On the upright side face of a welding robot's turret, a cable clip holds the main harness before it loops past the shoulder. Cell builders want to tie two light lines of their own ahead of that clip, and this part gives them the places. The face has three M6 threads. From the front one, the second lies 30 mm to the rear at the same height, and the clip's own lies 49 to the rear and 21 up; the clip's screw may pass through the part. The face ends 21 mm ahead of the front thread and 29 above it. The tie points, holes of 6 and 4 mm, belong beyond that front upper corner. The robot's lower arm swings past behind them, 4 mm behind the plane of the face; at the forward end of its range its edge is 44 ahead of the front thread at a height of 51 above it, and it goes a little further when it runs onto its stop. Loads are a few newtons of cable pull, with the turret turning at 210°/s. 400 a year.

The tie points lie beyond the casting but in the plane of its face, so a flat plate reaches them without a bend. I cut it by laser from 3 mm S235, tumble it and paint it.

The body is 74 wide and 61 high and takes all three M6 screws in 6.6 mm holes. Clamped under the clip as well, it is held at three points.

From its front upper corner an arm slopes forward and up, narrowing to about 11 mm at the tip, since it carries only a few newtons. The 6 mm hole sits 25 ahead of the front screw and 38 above it; the 4 mm hole sits 41 ahead and 51 above. Both are clear of the casting, so a fastener can be reached from behind. At the 4 mm hole, though, the lower arm's edge comes within 3 mm of the hole's middle, with only 4 mm between arm and plate, and would strike a nut or screw end: use a cable tie there, with its head in front. Outer corners are rounded where cables may rub.

The model, in FreeCAD:

```python
"""Harness bracket. x runs to the rear and y up, with the front screw at (-115, 266); the side at z = 3 lies on the casting."""

import FreeCAD as App
import Part
from FreeCAD import Vector
from math import sin, tan

CLEAR = {3: 3.4, 4: 4.5, 5: 5.5, 6: 6.6, 8: 9, 10: 11, 12: 13.5, 16: 18}
CLAMP_SCREWS, TURRET_CLIP_AT = [(-115, 266), (-85, 266)], (-66, 287)

thickness = 3
outline = [(-130, 255, 4), (-56, 255, 4), (-56, 316, 5), (-124, 316), (-163, 328, 2), (-170, 320, 2), (-149, 297, 2), (-130, 282)]
holes = [(*p, CLEAR[6]) for p in CLAMP_SCREWS + [TURRET_CLIP_AT]] + [(-140, 304, 6), (-156, 317, 4)]


def corners(outline):
    """For each corner (u, v) or rounded corner (u, v, radius): where the outline meets it, its middle, and where it leaves."""
    points = [Vector(p[0], p[1], 0) for p in outline]
    out = []
    for k, p in enumerate(outline):
        point = points[k]
        if len(p) < 3:
            out.append((point, point, point))
            continue
        r = p[2]
        back = (points[k - 1] - point).normalize()
        ahead = (points[(k + 1) % len(points)] - point).normalize()
        half = back.getAngle(ahead) / 2
        leg = r / tan(half)
        middle = point + (back + ahead).normalize() * (r / sin(half) - r)
        out.append((point + back * leg, middle, point + ahead * leg))
    return out


def shape(outline):
    """The face of an outline."""
    stops = corners(outline)
    edges = []
    for (meet, middle, leave), following in zip(stops, stops[1:] + stops[:1]):
        if meet != leave:
            edges.append(Part.Arc(meet, middle, leave).toShape())
        edges.append(Part.LineSegment(leave, following[0]).toShape())
    return Part.Face(Part.Wire(edges))


blank = shape(outline).extrude(Vector(0, 0, thickness))
for u, v, d in holes:
    blank = blank.cut(Part.makeCylinder(d / 2, thickness, Vector(u, v, 0)))

result = blank
Part.show(result)
```
